A free roller in a small wheel needs an axle that goes in from one side, stays put, and can be pushed out again when the roller is worn.

- Two ABS lugs hold it, with faces 22.3 apart. Each is 2.2 thick at the axle and has a 1.55 hole.
- Behind each lug is a recess with a flat floor, 1.3 in radius round the hole.
- The roller's bore is 1.7 and 21.8 long, and it runs dry on the axle at up to 1,800 rpm.
- Load: 2.5 N across the axle.
- The plastic lugs must not be split by the fit.
- Number: 72,000 a year. Use is indoors, but hands and floors may be damp.

At 72,000 a year a headed wire pin is the natural choice: no chips and little waste. Stainless 304 keeps the running surface free of rust.

The shank is 1.5, which leaves 0.2 of play in the roller. With the load in the middle of the span, 2.5 × 22.3 / 4 = 14 N mm, or 42 MPa.

It is 26.7 long under the head, exactly across both lugs. The head, 2.2 × 0.5, seats on the recess floor and stops the pin.

Only the outer lug grips it. A straight knurl, 1.62 over its ridges, runs 1.9 under the head and fades out in another 0.2, still inside the 2.2 lug. Just the ridges bite into the 1.55 hole, so the plastic is spared the strain of a solid press fit. The tail slides in the far lug, where a drift can push the pin back out. A 0.2 chamfer helps it in.

The model, in CadQuery:

```python
"""Roller pin. The origin is under the head; the shank points to -z."""

import cadquery as cq

CORE_L = 21.8
END_PLAY = 0.5
LUG_FACE = (CORE_L + END_PLAY) / 2
SEAT = 2.2
PIN_D, PIN_HEAD_D, PIN_HEAD_H, PIN_ROUND, PIN_TIP = 1.5, 2.2, 0.5, 0.25, 0.2
KNURL_D, KNURL_L, KNURL_LEAD = 1.62, 1.9, 0.2  # over its ridges, which bite in; its mean diameter is the wire's, so it doesn't swell the lug
PIN_L = 2 * (LUG_FACE + SEAT)

pin = (
    cq.Workplane("XZ")
    .polyline([
        (0, -PIN_L),
        (PIN_D / 2 - PIN_TIP, -PIN_L),
        (PIN_D / 2, -PIN_L + PIN_TIP),
        (PIN_D / 2, -KNURL_L - KNURL_LEAD),
        (KNURL_D / 2, -KNURL_L),
        (KNURL_D / 2, 0),
        (PIN_HEAD_D / 2, 0),
        (PIN_HEAD_D / 2, PIN_HEAD_H),
        (0, PIN_HEAD_H),
    ])
    .close()
    .revolve(360, (0, 0), (0, 1))
    .faces(">Z")
    .edges()
    .fillet(PIN_ROUND)
)

result = pin
```
